This piece joins a gripper's fingertip to the finger's last joint. Datum: joint axis; x to the back, y up, z across; mm.
- Joint: 5 mm pin in a fork 23 wide. The fork's cheeks end 6.4 above the pin and 6.35 in front of it, with the top front corner rounded at radius 6.35; on them the piece must stop when bent 25° back and curled 73° forward.
- Between its lugs: a sleeve, spring and lever, z −8.3 to 2.7. The lever's heel needs a flat rest at y 5.4.
- Spring leg: 0.8 wire, pointing up at x 4.8, z 2.1, to y 9.5.
- Drive coupler: 3 mm pin at radius 10.2, 5° below the x axis, in a fork 3.2 wide centred on z 4.25; up to 190 N.
- Fingertip: seat at y 12.7, x −6.35 to 9, 31 wide; M3 screws at x 1.9, z ±9.3; 3 mm dowel at x 0, z 0.
- Knock: 100 N at y 25.4. 600 a year.

Both stops can be the piece's own underside. It has two planes, one sloped 25° behind and one 17° in front, that land flat on the fork's cheeks at 25° back and 73° forward. That saves separate stop pins.

I mill it from 6061-T6. Two lugs, 22.6 mm over their outsides, hold 7 mm plain bushes. Between them the space is cleared up to a flat roof at y 5.4, against which the lever's heel rests. The roof is 7.3 mm thick, which leaves depth for the tip's M3 threads, the dowel and a 1.2 mm hole for the spring's leg. Behind the lugs there are inside corners where three faces meet: under the roof beside the ear, and under the rear stop face on both sides. No cutter can leave them sharp, so they have a radius of 1.5 mm along z, milled from the sides; there it clears the coupler and the fork's cheeks.

The drive pushes up on an ear 3 mm thick, to suit the coupler's fork. 190 N on 3 × 3 mm is 21 MPa, so the pin runs directly in the aluminium. The ear blends upwards into the roof, because the load comes along the coupler.

The model, in FreeCAD:

```python
"""Distal phalanx. A wedge on two lugs, whose underside is both its stops. Its ear takes the upper drive coupler, and the top lever rests under its roof."""

import FreeCAD as App
import Part
from FreeCAD import Vector
from math import acos, atan2, cos, degrees, radians, sin, tan

DISTAL = 38.1
HALF_W, HALF_T, HEEL = 15.5, 6.35, 6.4
LUG_OUT = 11.3
LUG_IN = 8.4
BACK_BEND = 25
CURL = 73
EAR = (10.2, -5)
LEVER_IN = 2.75
LEVER_OUT = 5.75
LEVER_END = 4
LINK_PIN = 3
EDGE = 0.3
BUSH_D = 7
SCREW_Z = 9.3
SEAT_Y, ROOF_Y, LUG_R = 12.7, 5.4, 5.3  # distal phalanx
CORNER_R = 1.5  # left by the cutter behind the lugs, along z
TIP_BACK = 9
TIP_THIN = -2.4
TIP_LAND = 1.8
TIP_SCREW_X = 1.9
TOP_COIL_R = 4.8
LEG_HOLE = 1.2
LEG_PLAY = 0.2
PITCH = {2: 0.4, 2.5: 0.45, 2.845: 0.635, 3: 0.5, 3.505: 0.794, 4: 0.7, 5: 0.8, 8: 1, 10: 0.75, 12: 1}
TIGHT = -0.02
FREE = 0.03
DOWN, INWARD = Vector(0, 0, -1), Vector(0, -1, 0)


def polar(r, angle, origin=Vector(0, 0, 0)):
    return origin + Vector(r * cos(radians(angle)), r * sin(radians(angle)), 0)


def heading(p, q):
    return degrees(atan2(q.y - p.y, q.x - p.x))


def outline(corners):
    """A polygon with rounded corners: (x, y), or (x, y, radius)."""
    points = [Vector(c[0], c[1], 0) for c in corners]
    bends = []
    for k, c in enumerate(corners):
        p = points[k]
        if len(c) == 2:
            bends.append([p])
            continue
        r = c[2]
        a = (points[k - 1] - p).normalize()
        b = (points[(k + 1) % len(points)] - p).normalize()
        half = a.getAngle(b) / 2
        middle = p + (a + b).normalize() * (r / sin(half) - r)
        bends.append([p + a * (r / tan(half)), middle, p + b * (r / tan(half))])
    edges = []
    for bend, following in zip(bends, bends[1:] + bends[:1]):
        if len(bend) == 3:
            edges.append(Part.Arc(*bend).toShape())
        edges.append(Part.LineSegment(bend[-1], following[0]).toShape())
    return Part.Face(Part.Wire(edges))


def belt(*discs):
    """The taut outline round discs (centre, radius), listed anticlockwise."""
    sides = [heading(p, q) - degrees(acos((r - s) / p.distanceToPoint(q))) for (p, r), (q, s) in zip(discs, discs[1:] + discs[:1])]
    edges = []
    for k, (p, r) in enumerate(discs):
        q, s = discs[(k + 1) % len(discs)]
        start, sweep = sides[k - 1], (sides[k] - sides[k - 1]) % 360
        edges.append(Part.Arc(polar(r, start, p), polar(r, start + sweep / 2, p), polar(r, sides[k], p)).toShape())
        edges.append(Part.LineSegment(polar(r, sides[k], p), polar(s, sides[k], q)).toShape())
    return Part.Face(Part.Wire(edges))


def prism(face, start, end):
    """Extrudes a face along z."""
    return face.translated(Vector(0, 0, start)).extrude(Vector(0, 0, end - start))


def disc(radius):
    return Part.Face(Part.Wire(Part.makeCircle(radius)))


def eased(shape, low, high, *square):
    """A plate whose chamfered edges lead it into a fork; within the faces 'square' they stay sharp."""
    plate = prism(shape, low, high)
    sharp = [plate.common(prism(face, low, high)) for face in square]
    rims = [e for e in plate.Edges if e.BoundBox.ZLength < 0.001]
    return plate.makeChamfer(EDGE, rims).multiFuse(sharp).removeSplitter()


def pilot(at, along, d, depth):
    """A drilled hole with its point."""
    return [Part.makeCylinder(d / 2, depth, at, along),
            Part.makeCone(d / 2, 0, d / 2 / tan(radians(70)), at + along * depth, along)]


def reamed(at, along, d, depth, blind=False):
    """A countersunk hole from its mouth along a direction."""
    r, sink = d / 2, round(2 * d) / 4 + EDGE
    tools = [Part.makeCylinder(r, depth, at, along), Part.makeCone(sink, r, sink - r, at, along)]
    if blind:
        tools += pilot(at, along, round(20 * (d - 0.2)) / 20, depth + 0.8)
    return tools


def tapped(at, along, d, depth):
    """A blind tapped hole from its mouth along a direction."""
    return [Part.makeCylinder(d / 2, depth, at, along),
            *pilot(at, along, round(20 * (d - PITCH[d])) / 20, depth + 2 * PITCH[d])]


LEVER_T = LEVER_OUT - LEVER_IN


def stop_height(x, angle):
    """Height at x of a stop face that slopes by this angle and passes the joint axis at the distance HEEL."""
    return HEEL / cos(radians(angle)) + x * tan(radians(angle))


ABOVE_PIN = outline([(-20, 0), (20, 0), (20, 30), (-20, 30)])
TIP_H = DISTAL - SEAT_Y
TIP_SLOPE = (TIP_BACK - TIP_THIN) / (TIP_H - TIP_LAND)
TOP_COIL_Z = 2.1
DISTAL_HOLES = [*reamed(Vector(0, 0, LUG_OUT), DOWN, BUSH_D + TIGHT, 2 * LUG_OUT),
                *reamed(polar(*EAR) + Vector(0, 0, LEVER_OUT), DOWN, LINK_PIN + FREE, LEVER_T),
                *tapped(Vector(TIP_SCREW_X, SEAT_Y, SCREW_Z), INWARD, 3, 5.3),
                *tapped(Vector(TIP_SCREW_X, SEAT_Y, -SCREW_Z), INWARD, 3, 5.3),
                *reamed(Vector(0, SEAT_Y, 0), INWARD, 3 + TIGHT, 3, True),
                Part.makeCylinder(LEG_HOLE / 2, SEAT_Y - ROOF_Y, Vector(TOP_COIL_R - LEG_PLAY, SEAT_Y, TOP_COIL_Z), INWARD)]

apex = (stop_height(0, 90 - CURL) - stop_height(0, BACK_BEND)) / (tan(radians(BACK_BEND)) - tan(radians(90 - CURL)))
stops = [(x, stop_height(x, angle)) for x, angle in ((-HALF_T, 90 - CURL), (apex, BACK_BEND), (TIP_BACK, BACK_BEND))]
heel = TIP_BACK + (SEAT_Y - ROOF_Y) * TIP_SLOPE

piece = prism(outline([*stops, (TIP_BACK, SEAT_Y), (-HALF_T, SEAT_Y)]), -HALF_W, HALF_W)
lugs = eased(outline([(-LUG_R, -LUG_R, LUG_R - 0.01), (LUG_R, -LUG_R, LUG_R - 0.01), (LUG_R, 10), (-LUG_R, 10)]), -LUG_OUT, LUG_OUT, ABOVE_PIN)
# The roof, then the lugs' backs under the rear stop face; both outlines start within the lugs, to round the corner behind them
roof = prism(outline([(0, 2), (LUG_R, 2), (LUG_R, ROOF_Y, CORNER_R), (heel, ROOF_Y), (TIP_BACK, SEAT_Y), (0, SEAT_Y)]), -LUG_IN, LUG_IN)
backs = prism(outline([(0, 2), (LUG_R, 2), (LUG_R, stop_height(LUG_R, BACK_BEND), CORNER_R), stops[-1], (TIP_BACK, SEAT_Y), (0, SEAT_Y)]), -LUG_OUT, LUG_OUT)
ear = eased(belt((Vector(2, -0.5, 0), LEVER_END), (polar(*EAR), LEVER_END), (Vector(8.5, ROOF_Y, 0), 3)), LEVER_IN, LEVER_OUT, ABOVE_PIN, disc(EAR[0]))
for part in (lugs, roof, backs, ear):
    piece = piece.fuse(part).removeSplitter()

piece = piece.cut(Part.makeBox(40, 20 + ROOF_Y, LUG_IN + LEVER_IN, Vector(-20, -20, -LUG_IN))).removeSplitter()
for hole in DISTAL_HOLES:
    piece = piece.cut(hole)

result = piece.removeSplitter()
Part.show(result)
```
